Mounting plate for the main electrical devices above a vehicle's battery.

- Datum: middle of the battery box's back.
- It is held by two M8 screws, 170 mm to each side and 144 mm up, on sleeves that keep it 10 mm off the back.
- Devices, all with M4 screws at 108 and 160 mm up: main fuse (100 mm wide) at -100, isolator (100) at +56, charging socket (54) at +136, charging fuse (54) at +215. Their feet are 3 mm thick.
- They weigh 0.6 kg together. Pulling the charging plug takes up to 100 N.
- Room: 330 mm to each side, from 65 to 195 mm up.
- Devices are changed from the front, with no access behind.
- 30 a year.

With no access behind, nuts are out, so the plate itself must hold the M4 threads. At 4 mm thick it gives them more than five turns. An M4 x 8 screw goes 5 mm in past the device's foot, so its tip stands 1 mm out behind, well inside the 10 mm gap.

The plate is 500 x 72 mm, centred 134 mm up like the devices. It reaches 250 mm to each side, past the charging fuse, which ends at 242. Pulling the plug bends it by 100 x 34 x 306 / 340 = 3,060 N mm. Two screw holes there leave 64 mm of the height, so over 64 x 4² / 6 = 171 mm³ that is 18 MPa.

I cut it from galvanised sheet, so it needs no paint. It has eight tapped holes, two 9 mm holes for the M8 screws and 5 mm corner radii. There are no bends.

CAD program (build123d, mm):

```python
"""Power plate. x and y count from the middle of the box's back; z = 0 is the plate's rear face, 10 mm in front of that back."""

from build123d import *

BOX_SCREWS = [(s * x, y) for x, y in ((300, -141), (300, 49), (170, 144)) for s in (-1, 1)]
GEAR_PLATE_T = 4
POWER_PLATE, POWER_UP = (500, 72), 134
POWER_X, POWER_PITCH = dict(fuse=-100, isolator=56, charger=136, charge_fuse=215), 52
SIDES = (-1, 1)
CUT = Mode.SUBTRACT


def holes(d, points):
    with Locations(*points):
        Circle(d / 2, mode=CUT)


POWER_SCREWS = [(x, POWER_UP + s * POWER_PITCH / 2) for x in POWER_X.values() for s in SIDES]

with BuildPart() as plate:
    with BuildSketch():
        with Locations((0, POWER_UP)):
            RectangleRounded(*POWER_PLATE, 5)
        holes(9, BOX_SCREWS[4:])
        holes(4, POWER_SCREWS)
    extrude(amount=GEAR_PLATE_T)

result = plate.part
```
